Eleven bristle segments, each 100 mm long, ride on this part and make up the roller of a solar-panel washer. Their sleeves have a 40.4 mm bore with two opposite keyways, 4.4 mm wide and 2 mm deep. Stub shafts, fixed in its ends, run in bearings about 1,160 mm apart; the stubs are made to suit it. It turns at 300 r/min with a peak torque of 7 N m, and the glass presses back with up to 100 N, spread along the bristles. Users must be able to slide worn segments off over one end. It is always wet, and the shop needs 300 a year.

Torque has to reach eleven separate sleeves, and long keys fitted to a plain tube would be slow work. An extruded 6063-T6 tube with two ribs, 4 mm wide and 2 mm high, drives them all along its length. The shop only saws it to 1,120 mm and drills it.

The tube is 40 mm outside with a 1.5 mm wall. Its second moment of area is 33,700 mm⁴ without the ribs, so 100 N spread over 1,160 mm bends it by about 0.9 mm, little beside the bristles' own give. The peak torque makes only 2 MPa of shear.

A 5 mm hole for a cross pin lies 553 mm from the middle at the driven end, and a 4.5 mm hole for an M4 screw at 554.5 mm at the other. Pin and screw stand out and keep the 1,100 mm row of segments on. With the screw out, they slide off.

The model, in CadQuery:

```python
"""Brush core."""

import cadquery as cq

CORE_D = 40
CORE_WALL = 1.5
CORE_X = 560
PIN_D = 5
PIN_X = 553
KEEP_X = 554.5
CORE_RIB = (4, 2)
CLEAR = {3: 3.4, 4: 4.5, 5: 5.5, 6: 6.6, 8: 9}


def core_section(play=0.0):
    """The outside of the ribbed tube, or with play, the segments' bore."""
    return (
        cq.Sketch()
        .rect(CORE_RIB[0] + 2 * play, CORE_D + 2 * (CORE_RIB[1] + play))
        .vertices()
        .fillet(0.5)
        .reset()
        .circle(CORE_D / 2 + play)
        .clean()
    )


bore = cq.Workplane("XY").circle(CORE_D / 2 - CORE_WALL).extrude(CORE_X, both=True)

core = (
    cq.Workplane("XY", origin=(0, 0, -CORE_X))
    .placeSketch(core_section())
    .extrude(2 * CORE_X)
    .cut(bore)
    .copyWorkplane(cq.Workplane("YZ", origin=(CORE_D / 2, 0, 0)))
)
for d, x in ((PIN_D, -PIN_X), (CLEAR[4], KEEP_X)):
    core = core.pushPoints([(0, x)]).hole(d)

result = core
```
